A crawling robot needs a seat for its controller board on top of the junction between two modules, and the same part must hold its tethers. 100 a year.

Origin: the joint face (x = 0), mid-width (y = 0), z from the joint axes. The modules' tops are at z = 19. Two M3 coupling screws at y ±16, z 14 may be shared. They come through the front module's end plate, whose inside, at x = 2, is free from 11 to 22 mm each side.

The board's M3 holes are at (11, -21), (11, 1) and (-6, -4), on spacers. Within y ±26, both neighbours fold up to x = ±17.

Servo leads loop out to y = 36. Beyond them, a 12.7 mm ribbon and two round leads must be tied down against a 20 N snag from any side. One flat servo lead, 4 mm wide, is to be tied underneath, near x = -12.

The shared screws point along the robot and the board lies flat, so the part is a shelf with two tabs folded down behind the end plate. It is 2 mm 5052 aluminium, laser cut, both tabs bent in one stroke. Their holes are drilled afterwards, in a jig, because they lie close to the fold.

The shelf is a spine, x 7 to 15, with a tongue 19 mm wide that reaches back to x = -15 for the third board hole and a 4 mm tie hole. That leaves 2 mm to each folding neighbour.

The spine runs on to an anchor at y = 43, past the loops. Two notches narrow the anchor to 13 mm, so the tie sits over the flat ribbon and can't slip off. A 20 N pull acts 27 mm from the nearer tab. On the 8 x 2 mm spine, that is 540 / 21.3 = 25 MPa sideways and 540 / 5.33 = 101 MPa upward, against a yield of about 160.

The model, in OpenSCAD:

```openscad
// Board carrier.

$fn = 96;

SECTION = 52;
SHEET = 2;
BEND_R = 2;  // inside
CORNER_R = 2;
PIVOT_RISE = 7;  // the axis lies above the middle of the section, which leaves room for the slanted servo
SIDE = SECTION / 2;
TOP = SIDE - PIVOT_RISE;
FOLD = SHEET + BEND_R;  // from the outer face of a wall to where its bend ends
M3_CLEAR = 3.4;
COUPLING_WIDE = 32;
COUPLING_HIGH = 42;
RELIEF = 2;  // beside a bend
TIE_HOLE = 4;
BOARD_WIDE = 30;
BOARD_HOLES = [[11, -21], [11, 1], [-6, -4]];
TAB_WIDE = 9;
TAB_ROOT = SHEET + FOLD;
CARRIER_LONG = 50;
TONGUE_WIDE = COUPLING_WIDE - TAB_WIDE - 2 * RELIEF;
TONGUE_TIE = [-8.5, 4.5];  // hole for the tie that holds the first servo's lead
ANCHOR_AT = [11, 43];  // on the far end of the spine, beyond the servo leads' loops: all three tethers are tied down here
ANCHOR_WIDE = 16;
ANCHOR_LONG = 10;
ANCHOR_WAIST = 13;
ANCHOR_NOTCH = 3;  // the tie lies in a notch on each side

TAB_HOLE_Z = COUPLING_HIGH / 2 - PIVOT_RISE;
TAB_LOW = TAB_HOLE_Z - TAB_WIDE / 2;

eps = 0.01;

// The tethers' anchor, centred on the origin.
module anchor_outline() {
    difference() {
        offset(r = CORNER_R)
            square([ANCHOR_WIDE - 2 * CORNER_R, ANCHOR_LONG - 2 * CORNER_R], center = true);
        for (side = [-1, 1])
            translate([side * (ANCHOR_WAIST + ANCHOR_NOTCH) / 2, 0])
                square(ANCHOR_NOTCH, center = true);
    }
}

// The carrier's shelf in X and Y: a spine with the roots of two tabs and the tethers' anchor, and a tongue that lies across the junction.
module shelf_outline() {
    spine = TAB_ROOT + RELIEF / 2;
    difference() {
        union() {
            offset(r = CORNER_R) offset(delta = -CORNER_R) {
                translate([spine, -CARRIER_LONG / 2])
                    square([BOARD_WIDE / 2 - spine, CARRIER_LONG / 2 + ANCHOR_AT[1]]);
                square([BOARD_WIDE, TONGUE_WIDE], center = true);
            }
            translate(ANCHOR_AT)
                anchor_outline();
            for (y = [-COUPLING_WIDE / 2, COUPLING_WIDE / 2])
                translate([TAB_ROOT, y - TAB_WIDE / 2])
                    square([RELIEF / 2 + eps, TAB_WIDE]);
        }
        for (at = BOARD_HOLES)
            translate(at)
                circle(d = M3_CLEAR);
        translate(TONGUE_TIE)
            circle(d = TIE_HOLE);
    }
}

// One of the carrier's tabs in Y and Z, with its hole.
module tab_outline() {
    difference() {
        hull() {
            for (side = [-1, 1])
                translate([side * (TAB_WIDE / 2 - CORNER_R), TAB_LOW + CORNER_R])
                    circle(CORNER_R);
            translate([-TAB_WIDE / 2, TAB_LOW + CORNER_R])
                square([TAB_WIDE, TOP - BEND_R - TAB_LOW - CORNER_R]);
        }
        translate([0, TAB_HOLE_Z])
            circle(d = M3_CLEAR);
    }
}

// The section of a tab's square bend in X and Z: a quarter of a ring.
module bend_section() {
    translate([TAB_ROOT, TOP - BEND_R])
        intersection() {
            difference() {
                circle(FOLD);
                circle(BEND_R);
            }
            translate([-FOLD, 0])
                square(FOLD);
        }
}

module carrier() {
    translate([0, 0, TOP])
        linear_extrude(SHEET)
            shelf_outline();
    for (y = [-COUPLING_WIDE / 2, COUPLING_WIDE / 2]) {
        translate([0, y + TAB_WIDE / 2, 0])
            rotate([90, 0, 0])
                linear_extrude(TAB_WIDE)
                    bend_section();
        translate([SHEET, y, 0])
            rotate([90, 0, 90])
                linear_extrude(SHEET)
                    tab_outline();
    }
}

carrier();
```
